Four pins hold an aircraft's wing to its body, and they must come out again when the wing is taken off. We need 160 a year.

Each pin passes through a fork. Along the pin, from the outer face of the first bush flange as datum: a bronze bush, an 8 mm lug on the wing in the middle, a second bush, and that bush's outer flange face at 22.2 mm. All bores are 16 mm. The bushes are faced to length so that they meet the lug, and must be held tight against it. An M12 washer, 2.5 mm thick, and a locknut, 14.4 mm high, follow.

In a full-power climb the wing lifts the body with 21 kN. The body's centre of gravity lies about 0.4 m ahead of the front pair of pins, and the rear pair sits 0.51 m behind the front one, so the front pair carries 21 × 0.91 / 0.51 = 37 kN; allow 19 kN on one pin. The fitter works overhead in the cargo hold and can reach the head's side with one tool only. The air is damp.

A pin that is pulled out and refitted must not wear or bend, so it is turned from 42CrMo4 steel and zinc plated. Strength is easily met. The pin is cut at two planes, and 19 kN / (2 × 200 mm²) is 48 MPa. On the 8 mm lug it bears 148 MPa.

The shank measures 15.97 mm, a close sliding fit in the 16 mm bores. It is 22.0 mm long, 0.2 mm less than the stack. The nut therefore presses on the bush flange and not on the pin's shoulder, and it holds both bushes against the lug.

The M12 end is thinner than the shank and slips through the bores. It is 21 mm long, enough for washer and nut with about 4 mm to spare, and it has a relief behind the thread.

The head is 26 mm across and 8 mm high. A 5 mm cross hole takes a bar that stops the pin turning while the nut is tightened.

CAD program (build123d, mm):

```python
"""Wing pin."""

from functools import cache
from typing import NamedTuple
from build123d import *

BOND = 0.1
PITCH = {3: 0.5, 4: 0.7, 5: 0.8, 6: 1, 8: 1.25, 10: 1.5, 12: 1.75}
LEAD = 0.5  # lead-in chamfer
AFT = (1, 0, 0)


class Bore(NamedTuple):
    """A hole that is drilled, tapped or reamed; depth is that of its full size."""
    at: tuple
    way: tuple
    d: float
    depth: float
    work: str = "drill"
    blind: bool = False
    countersink: float = 0


def drill_depth(bore):
    """How deep the drill's full diameter goes in a blind hole."""
    return bore.depth + (3 * PITCH[bore.d] if bore.work == "tap" else 0)


def cutters(bores):
    shapes = []
    for bore in bores:
        r = bore.d / 2
        core = r - PITCH[bore.d] / 2 if bore.work == "tap" else r
        end = [(core, bore.depth), (core, drill_depth(bore)), (0, drill_depth(bore) + 0.6 * core)] if bore.blind else [(0, bore.depth)]
        start = -2 if bore.countersink else 0
        corners = list(dict.fromkeys([(0, start), (r, start), (r, bore.depth), *end]))
        shapes.append(Plane(bore.at, z_dir=bore.way) * Solid.revolve(Plane.XZ * Face(Wire.make_polygon(corners)), 360, Axis.Z))
    return shapes


def turned(corners, bores=()):
    """A profile of radii and heights, revolved about z, then drilled."""
    with BuildPart() as piece:
        with BuildSketch(Plane.XZ):
            Polygon(*corners, align=None)
        revolve(axis=Axis.Z)
        if bores:
            add(cutters(bores), mode=Mode.SUBTRACT)
    return piece.part


LUG_Y = 295
LUG_T = 8
FORK = 10
PIN_D = 16
LUG_BUSH = (22, 30, 2)
LUG_PLAY = (FORK - LUG_T) / 2 + BOND  # to each side, as the wing comes down
ROOF_BEAM = (4, 90)
ROOF_BEAM_Y = (LUG_Y - LUG_PLAY - ROOF_BEAM[0], LUG_Y + LUG_T + LUG_PLAY + ROOF_BEAM[0])  # its two outer faces
PIN_GRIP, PIN_HEAD, PIN_THREAD = ROOF_BEAM_Y[1] - ROOF_BEAM_Y[0] + 2 * LUG_BUSH[2] - 0.2, (26, 8), (12, 21)


def wing_pin_profile():
    """From the threaded end up to the head."""
    (d, length), r, (head, high) = PIN_THREAD, PIN_D / 2 - 0.015, PIN_HEAD
    end = -PIN_GRIP - length
    return [(d / 2 - 1.2, end), (d / 2, end + 1.2), (d / 2, -PIN_GRIP - 3), (4.7, -PIN_GRIP - 3), (4.7, -PIN_GRIP), (r - LEAD, -PIN_GRIP), (r, LEAD - PIN_GRIP), (r, 0), (head / 2, 0), (head / 2, high - 1), (head / 2 - 1, high)]


PIN_TOMMY = [Bore((-PIN_HEAD[0] / 2, 0, PIN_HEAD[1] / 2), AFT, 5, PIN_HEAD[0])]


@cache
def make_wing_pin():
    profile = wing_pin_profile()
    return turned([(0, profile[0][1]), *profile, (0, PIN_HEAD[1])], PIN_TOMMY)


result = make_wing_pin()
```
